A horizontal filter housing, 150 mm in diameter, hangs from this arm and stays hung when the pump below it is uncoupled, a load of 700 N with the water in its line. Taking the filter's axis as datum, a band round the housing offers an M10 thread 99 above the axis in its flat rear face; a heat exchanger's underside is 120 above the axis; and the arm's support is a painted steel upright whose face lies 234 to one side, is 80 wide along the filter and begins 12 behind the band's rear face. The pipework is welded and its height can be out by 4 either way; 200 arms are needed a year.

Only 45 mm is free between the housing and the exchanger, so the arm is a flat plate standing on edge, welded to the upright. It is 8 mm S235, laser-cut, and powder-coated with the frame.

Over the housing it is 38 deep, from 79 to 117 above the axis, which leaves 4 below and 3 above. Past the housing, from 100 out, its lower edge slopes down until the root is 120 deep.

The highest stress is where the slope begins: 700 N × 100 mm on 8 × 38 gives 36 MPa. At the root, with 234 of lever, it is only 9 MPa.

The M10 bolt passes through an upright slot 11 wide and 19 long. It allows 4 mm up or down, so the arm takes the filter where the welded pipework puts it.

The model, in FreeCAD:

```python
"""Filter arm. z is counted from the ground, so the filter's axis is at z = 1025; x = 0 is the band's rear face."""

import FreeCAD as App
import Part
from FreeCAD import Vector

WIDTH = 960
POST_W = 30
CLEAR10 = 11
SHORT = 108
MID_Y = WIDTH / 2
LINE_Y = (MID_Y - 2 * SHORT, MID_Y + 2 * SHORT)  # the two pump and filter lines
FILTER_Z = 1025
BAND_EYE = 99
STRAP_W = 40
STRAP_T = 8
STRAP_Z = 1104
STRAP_SLOT = 8
HX_Z = (1240, 1460)
HX_MARGIN = 95


def filter_hanger(*outline):
    """A plate across the filter, from its eye at y = 0; the slot takes up the height of the pipework."""
    points = [Vector(0, y, z) for y, z in outline]
    plate = Part.Face(Part.makePolygon(points + points[:1])).extrude(Vector(-STRAP_T, 0, 0))

    r = CLEAR10 / 2
    low = FILTER_Z + BAND_EYE - STRAP_SLOT / 2
    high = low + STRAP_SLOT
    slot = Part.Wire([
        Part.Arc(Vector(0, r, high), Vector(0, 0, high + r), Vector(0, -r, high)).toShape(),
        Part.LineSegment(Vector(0, -r, high), Vector(0, -r, low)).toShape(),
        Part.Arc(Vector(0, -r, low), Vector(0, 0, low - r), Vector(0, r, low)).toShape(),
        Part.LineSegment(Vector(0, r, low), Vector(0, r, high)).toShape(),
    ])
    return plate.cut(Part.Face(slot).extrude(Vector(-STRAP_T, 0, 0)))


w, root, top = STRAP_W / 2, WIDTH - POST_W - LINE_Y[1], HX_Z[0] - HX_MARGIN - 3

result = filter_hanger((-w, STRAP_Z), (100, STRAP_Z), (root, top - 120), (root, top), (-w, top))
Part.show(result)
```
